Hot R404A with ester oil, at up to 31 bar, has to cross a chiller's condenser and come back through the neighbouring hole, 32 mm away. The part is laced through 9.85 mm holes in a fin stack and in two 1.2 mm end plates whose outer faces are 172.4 mm apart, and must end up tight in all of them to pass on heat and hold the coil together. Its two open ends stand 13.8 mm outside one plate, where 9.52 mm tube is brazed in with an 8 mm lap; outside the other plate there is 30 mm to the cabinet side, and each chiller takes 15, or 22,500 a year.

One U of soft copper makes both passes and leaves joints at one end of the coil only. Copper carries heat well, brazes easily, and is soft enough to bend and then expand.

- The tube is 9.52 × 0.7 mm, bent over a mandrel to a 16 mm centreline radius, which gives the 32 mm pitch. The bend reaches 25 mm past its plate, inside the 30 mm allowed.
- The straight legs are 190 mm: 172.4 mm across the plates, 13.8 mm for the joint and 3.8 mm before the bend starts.
- After lacing, the legs are expanded to 9.9 mm, 0.05 mm over the holes. The expanded length runs past both end plates.
- The mouths are belled to a 9.7 mm bore, 8 mm deep, which leaves 0.18 mm for braze.
- The bell is the weakest section, with a 0.6 mm wall at 10.9 mm outside: 3.1 × 10.9 / (2 × 0.6) = 28 MPa, which soft copper carries.

The part in CadQuery (millimetres):

```python
"""Hairpin."""

import cadquery as cq

BOTH = (-1, 1)
TUBE = 9.52
TUBE_WALL = 0.7
LAP = 8
BRAZE_PLAY = 0.18
EXPANDED = 9.9
TUBE_PITCH = 32
TUBE_END = 95
BEND_R = TUBE_PITCH / 2
HAIRPIN_LEG = 2 * TUBE_END


def turned(points, x):
    """A half section of (radius, height) points, revolved."""
    return (
        cq.Workplane("XZ", origin=(x, 0, 0))
        .polyline(points)
        .close()
        .revolve(360, (0, 0), (0, 1))
    )


def u_tube(start, leg):
    path = (
        cq.Workplane("XZ")
        .moveTo(-BEND_R, start)
        .lineTo(-BEND_R, start + leg)
        .threePointArc((0, start + leg + BEND_R), (BEND_R, start + leg))
        .lineTo(BEND_R, start)
    )
    return (
        cq.Workplane("XY", origin=(-BEND_R, 0, start))
        .circle(TUBE / 2)
        .circle(TUBE / 2 - TUBE_WALL)
        .sweep(path)
    )


bell, end = (TUBE + BRAZE_PLAY) / 2 + 0.6, HAIRPIN_LEG - 1
leg = [
    (bell, 0.6, 0),
    (bell, 0.6, LAP),
    (EXPANDED / 2, 0.67, LAP + 2),
    (EXPANDED / 2, 0.67, end - 2),
    (TUBE / 2, TUBE_WALL, end),
]
section = [(r, z) for r, _, z in leg] + [(r - wall, z) for r, wall, z in reversed(leg)]

hairpin = u_tube(end, 1)
for s in BOTH:
    hairpin = hairpin.union(turned(section, s * BEND_R))

result = hairpin
```
